At the rear end of a motorcycle carrier's 50 mm square main tube, something has to anchor a tie-down strap and stop the stored loading ramp from sliding off backwards. The ramp lies across the tube's top and is 50 mm high, and the strap's hook must be reachable above it. The hook is up to 10 mm thick and pulls 2,000 N, upward and 25° off vertical towards the bike; two hooking places side by side are wanted. Expect salt spray, and plan for 4,000 a year.

One plate over the tube's end can do both jobs. It starts at the tube's underside and is 158 mm tall, which puts the 12 mm hook holes 144 mm up, 44 mm above the top of the ramp.

That height sets the thickness. The hook bears about 100 mm above the tube's top, and 840 N of its pull is horizontal, so the plate bends with 84 N m. In 8 mm plate, 50 mm wide, the modulus is 533 mm³ and the stress about 160 MPa. A 5 mm plate would see about 400 MPa and fold towards the bike, even in S355. I choose S355 at 8 mm, which leaves a factor of two for a strap that is jerked.

The holes are 22 mm apart with 8 mm of steel above them. The plate is laser cut, with its top corners eased, then welded and powder coated.

The model, in FreeCAD:

```python
"""Rear plate, drawn lying flat: Y runs up from the tube's underside, Z rearward from the tube's end."""

import FreeCAD as App
import Part
from FreeCAD import Vector

HEAVY_PLATE = 8
CORNER = 2.5  # eased top corners
TUBE = 50
REAR_PLATE_H = 158
HOOK_HOLE, HOOK_HOLE_PITCH, HOOK_HOLE_DOWN = 12, 22, 14
height = REAR_PLATE_H
thickness = HEAVY_PLATE

plate = Part.makeBox(TUBE, height, thickness, Vector(-TUBE / 2, 0, 0))
top_corners = [
    edge
    for edge in plate.Edges
    if edge.BoundBox.ZLength > thickness / 2 and edge.CenterOfMass.y > height / 2
]
plate = plate.makeFillet(CORNER, top_corners)

holes = [
    Part.makeCylinder(HOOK_HOLE / 2, thickness, Vector(x, height - HOOK_HOLE_DOWN, 0))
    for x in (-HOOK_HOLE_PITCH / 2, HOOK_HOLE_PITCH / 2)
]
result = plate.cut(holes)
Part.show(result)
```
